We need a stiffener between the column of a robot's pedestal and its foot plate, 24,000 a year. The column's wall is upright and flat. The foot plate is 20 mm thick and runs 270 mm out from the wall. Measured from the foot's upper face, the underside of the top plate is at 952 mm, and that plate overhangs the wall by at least 30 mm.

M20 floor anchors sit 200 mm out from the wall, to the side of the stiffener. Each pulls up to 8 kN when the robot brakes at full reach. The foot must not bend away from the column under that pull. Leave space for a spanner on the anchors. The pedestal is painted as a whole.

On its own, a 200 mm wide strip of the foot would lift by 8,000 x 200³ / (3 x 210,000 x 133,333) = 0.8 mm at the anchor. An upright plate beside the anchor carries the foot back to the wall and leaves the nut free above.

I cut it from 12 mm S235 as one tapered outline. It is 255 mm wide at the foot, 15 mm short of the foot's edge, so the weld can run round the toe. The toe has a 20 mm upright edge, because a sharp point would burn away in cutting and welding.

From there it slopes to 26 mm at the top, at least 4 mm inside the top plate's overhang. It runs the wall's full 952 mm, so the force enters the wall along a long seam. The shape is the same from both sides, and one part serves every position.

The model, in FreeCAD:

```python
"""Gusset, drawn lying down: x runs out from the wall, y runs up from the foot's upper face, and z = 0 is the middle of its thickness."""

import FreeCAD as App
import Part
from FreeCAD import Vector

PEDESTAL_H = 1000
PED_TOP = (800, 700, 30)
PED_FOOT = (1260, 1180, 20)
GUSSET_T = 12
GUSSET_W = (26, 255)
PED_SKIM = 2
PED_WALL_H = PEDESTAL_H + PED_SKIM - PED_TOP[2] - PED_FOOT[2]

points = [(0, 0), (GUSSET_W[1], 0), (GUSSET_W[1], 20), (GUSSET_W[0], PED_WALL_H), (0, PED_WALL_H)]
outline = Part.makePolygon([Vector(x, y, -GUSSET_T / 2) for x, y in points + points[:1]])

result = Part.Face(outline).extrude(Vector(0, 0, GUSSET_T))
Part.show(result)
```
